- Housing for the drive that rotates a prosthetic thumb; 20 a year.
- Datum: the thumb's rotation axis, z outward from the outer face of the palm's thumb boss, y up the hand.
- Shaft bearing: a bush 12 mm across with a 16 × 2 mm flange, the flange's underside at z = −16.05 and the bush's inner end at −22.05.
- Gear: 16.6 mm across, mid-plane at z = −24.9, loaded from the inner end.
- Worm: parallel to y at x = −10.6, z = −24.9. It needs an 8 mm chamber from y = 7.2 to −4.4, an M8.5 × 0.5 thread at the upper end, a 5 mm bush seat below, then a 10 mm motor whose face is at y = −6.5. Thrust up to 417 N.
- The turning flange ends at z = −14. A 4.5 mm screw head on it, at 10.8 mm radius, reaches −16.5 and must stop after 95°, between −100° and −195° about z from x, at about 100 N.
- Frame: a flat plate, 6 mm thick, turned 28° about y from the datum's face, with M3 screws at x = −20.5, z = −29.6, y = −9 and 5. Its edge is at x = −16.5, z = −27.5, 4.5 mm from the screws toward the shaft.

The gear runs well only if worm and shaft keep their 10.6 mm spacing, so one milled block of 6061 holds both. It also carries the motor and the thumb's stops.

The bush seat is bored from the front, under a 17 mm recess for its flange. From the back a 17.2 mm recess takes the gear, with 0.3 mm round it. The worm's chamber, thread, bush seat and 10.03 mm motor bore lie on one line, cut from both ends. The motor is held over 11.5 mm and fixed by an M2 set screw from the back.

For the stops I mill a curved slot in the front face, 5 mm wide and 0.5 mm deeper than the screw head reaches. Its two ends meet the head 95° apart.

A flat cut at 28° seats against the frame and takes two M3 screws. A step beside it passes the frame's edge with a gap of 0.2 mm. With no gap, an error of 0.1 mm in each part could push the screws 0.2 mm off their holes. The gap still leaves 1.2 mm of wall to the motor bore. The outside is round about the shaft, then leans in toward the motor, which removes metal that holds nothing.

CAD program (build123d, mm):

```python
"""Thumb mount."""

import math
from functools import cache
from build123d import *

KNUCKLE_Z = 112  # height of the finger knuckles in the hand's own coordinates, whose z runs up the hand
HUB_AT, HUB_AZIMUTH = (49, -8, 70), 28  # the datum's origin in the hand's coordinates, and its turn about the hand's z, which is the datum's y
THUMB_SWING = 95
MODULE = 0.6
WHEEL_TEETH = 24
SHIFT = 0.25
WORM_D = 6.5
WHEEL_WIDTH = 4.6
WHEEL_R = MODULE * WHEEL_TEETH / 2
CENTRES = WHEEL_R + SHIFT * MODULE + WORM_D / 2
CHAMBER_D = 8
CHAMBER_TOP = 4.4
THRUST_SEAT_D = 5
PLUG_D = 8.5
PLUG_TAPPED = 3.1
MOTOR_FACE = 6.5
MOTOR_SEAT_D = 10.03
MOTOR_SCREW_Z = 8.8
LEAD_IN = 0.3
CLEAR = 0.3
TONGUE_LOW = -7.2
SLEEVE_TOP = 27
BLOCK_FOOT = -7.5
HUB_SCREW_R = 10.8
STOP_SCREW_ANGLE = -10
SHAFT_SHOULDER = -22.6
BUSH_D = 12
BUSH_SEAT_Z = -16.05
TURN_WHEEL_Z = SHAFT_SHOULDER - WHEEL_WIDTH / 2
MOUNT_FRONT, MOUNT_BACK, MOUNT_R, MOUNT_LOW, MOUNT_LEAN = -14.6, -31.9, 10, -18, 22
MOUNT_PLAN = [(MOUNT_R, MOUNT_FRONT), (-15.5, MOUNT_FRONT), (-26.2, -25.2), (-22.6, MOUNT_BACK), (2, MOUNT_BACK), (MOUNT_R, -24)]
STOP_SLOT, STOP_FLOOR, BUSH_RECESS_D, PLUG_RECESS_D, WHEEL_ROOM_D, WHEEL_ROOM_Z = 5, -17, 17, 9, 17.2, -21.9
MOUNT_SCREW_X, MOUNT_SCREW_ZS = 17, (61, 75)
BAR_TOP = KNUCKLE_Z + BLOCK_FOOT
SPINE_FRONT = 8.5
SPINE_EDGE = 21.5
EDGE_GAP = 0.2  # between the frame's edge and the step, so that the screws alone place the mount
SCREWS = {2: (0.4, 2.3, 3.8, 1.5, 4.48), 2.5: (0.45, 2.8, 4.5, 2, 5.6), 3: (0.5, 3.4, 5.5, 2.5, 6.72)}
X, Y, Z = Vector(1, 0, 0), Vector(0, 1, 0), Vector(0, 0, 1)


def outline(points):
    """A face from corners (u, v) or (u, v, radius)."""
    ends, edges = [], []
    for before, (u, v, *radius), after in zip(points[-1:] + points[:-1], points, points[1:] + points[:1]):
        corner = Vector(u, v)
        a, b = (Vector(*before[:2]) - corner).normalized(), (Vector(*after[:2]) - corner).normalized()
        half, r = math.acos(a.dot(b)) / 2, sum(radius)
        ends.append((corner + a * (r / math.tan(half)), corner + (a + b).normalized() * (r / math.sin(half) - r), corner + b * (r / math.tan(half))))
    for (start, middle, end), following in zip(ends, ends[1:] + ends[:1]):
        if (end - start).length > 1e-6:
            edges.append(Edge.make_three_point_arc(start, middle, end))
        if (following[0] - end).length > 1e-6:
            edges.append(Edge.make_line(end, following[0]))
    face = Face(Wire(edges))
    return face if face.normal_at().Z > 0 else -face


def prism(face, plane, start, end, mode=Mode.ADD):
    """Extrudes a sketch between two levels of a plane."""
    extrude(plane.offset(start) * face, end - start, dir=plane.z_dir, mode=mode)


def cut_box(low, high, place=Location()):
    add(place * Solid.make_box(*(b - a for a, b in zip(low, high)), Plane(origin=low)), mode=Mode.SUBTRACT)


def spun(profile, at=(0, 0, 0), along=Z, mode=Mode.ADD):
    """Revolves a profile of (diameter, height) about an axis."""
    plane = Plane(origin=at, z_dir=along)
    section = Face(Wire.make_polygon([plane.from_local_coords((d / 2, 0, h)) for d, h in profile]))
    revolve(section, Axis(at, along), mode=mode)


def hole(at, along, d, depth, mouth=0, point=0):
    """A hole from its mouth inward, with a 90 degree chamfer and a drill's point if given."""
    entry = [(d + 2 * mouth, -0.5), (d + 2 * mouth, 0), (d, mouth)] if mouth else [(d, -0.5)]
    spun([(0, -0.5), *entry, (d, depth), (0, depth + point)], at, along, Mode.SUBTRACT)


HUB = Pos(HUB_AT) * Rot(0, 0, HUB_AZIMUTH) * Rot(90, 0, 0)
TURN_DRIVE = Location(Plane(origin=(0, 0, TURN_WHEEL_Z), x_dir=Z, z_dir=-Y))  # the worm's own frame: its z runs down the mount's y, and its y toward -x
FRONT = Plane(origin=(0, 0, 0), x_dir=X, z_dir=-Y)  # sketches in x and z


def point(place, *at):
    return (place * Pos(*at)).position


def way(place, *along):
    return (point(place, *along) - place.position).normalized()


def worm_bores(place=Location()):
    """Motor seat, worm chamber and the seats of its two bushes, on one axis."""
    at, up = lambda z: point(place, 0, CENTRES, z), way(place, Z)
    hole(at(TONGUE_LOW), up, CHAMBER_D, CHAMBER_TOP - TONGUE_LOW)
    hole(at(TONGUE_LOW), up, PLUG_D, PLUG_TAPPED)
    hole(at(CHAMBER_TOP), up, THRUST_SEAT_D, MOTOR_FACE, LEAD_IN)
    hole(point(place, 0, CENTRES, MOTOR_FACE + 0.5), up, MOTOR_SEAT_D, SLEEVE_TOP)


def mount_profile():
    """Round about the shaft, and leaning in toward the motor."""
    knee = -MOUNT_R * math.tan(math.radians(MOUNT_LEAN / 2))
    toe = MOUNT_R - (knee - MOUNT_LOW) * math.tan(math.radians(MOUNT_LEAN))
    heel = min(x for x, _ in MOUNT_PLAN) - CLEAR
    return outline([(heel, MOUNT_R), (MOUNT_R, MOUNT_R, MOUNT_R), (MOUNT_R, knee, MOUNT_R), (toe, MOUNT_LOW), (heel, MOUNT_LOW)])


@cache
def stop_slot():
    """The stop screw's head runs in it, and meets its ends."""
    slack = math.degrees((STOP_SLOT - SCREWS[2.5][2]) / 2 / HUB_SCREW_R)
    with BuildSketch() as slot:
        with BuildLine():
            path = CenterArc((0, 0), HUB_SCREW_R, STOP_SCREW_ANGLE - 90 - THUMB_SWING + slack, THUMB_SWING - 2 * slack)
        SlotArc(path, STOP_SLOT)
    return slot.face()


@cache
def make_thumb_mount():
    hand, slot = HUB.inverse(), stop_slot()
    with BuildPart() as mount:
        prism(outline(MOUNT_PLAN), FRONT, -MOUNT_R, -MOUNT_LOW)
        prism(mount_profile(), Plane.XY, MOUNT_BACK, MOUNT_FRONT, Mode.INTERSECT)
        cut_box((0, SPINE_FRONT, 0), (SPINE_EDGE + EDGE_GAP, 40, BAR_TOP), hand)
        hole((0, 0, MOUNT_FRONT), -Z, BUSH_RECESS_D, MOUNT_FRONT - BUSH_SEAT_Z)
        hole((0, 0, BUSH_SEAT_Z), -Z, BUSH_D, BUSH_SEAT_Z - MOUNT_BACK, 0.5)
        hole((0, 0, MOUNT_BACK), Z, WHEEL_ROOM_D, WHEEL_ROOM_Z - MOUNT_BACK)
        prism(slot, Plane.XY, STOP_FLOOR, MOUNT_FRONT, Mode.SUBTRACT)
        worm_bores(TURN_DRIVE)
        hole((-CENTRES, MOUNT_R, TURN_WHEEL_Z), -Y, PLUG_RECESS_D, MOUNT_R + TONGUE_LOW)
        hole((-CENTRES, MOUNT_LOW, TURN_WHEEL_Z), Y, MOTOR_SEAT_D, 1, LEAD_IN)
        hole((-CENTRES, -MOTOR_SCREW_Z, MOUNT_BACK), Z, 2, 3)
        for z in MOUNT_SCREW_ZS:
            hole(point(hand, MOUNT_SCREW_X, SPINE_FRONT, z), way(hand, -Y), 3, 10)
    return mount.part


result = make_thumb_mount()
```
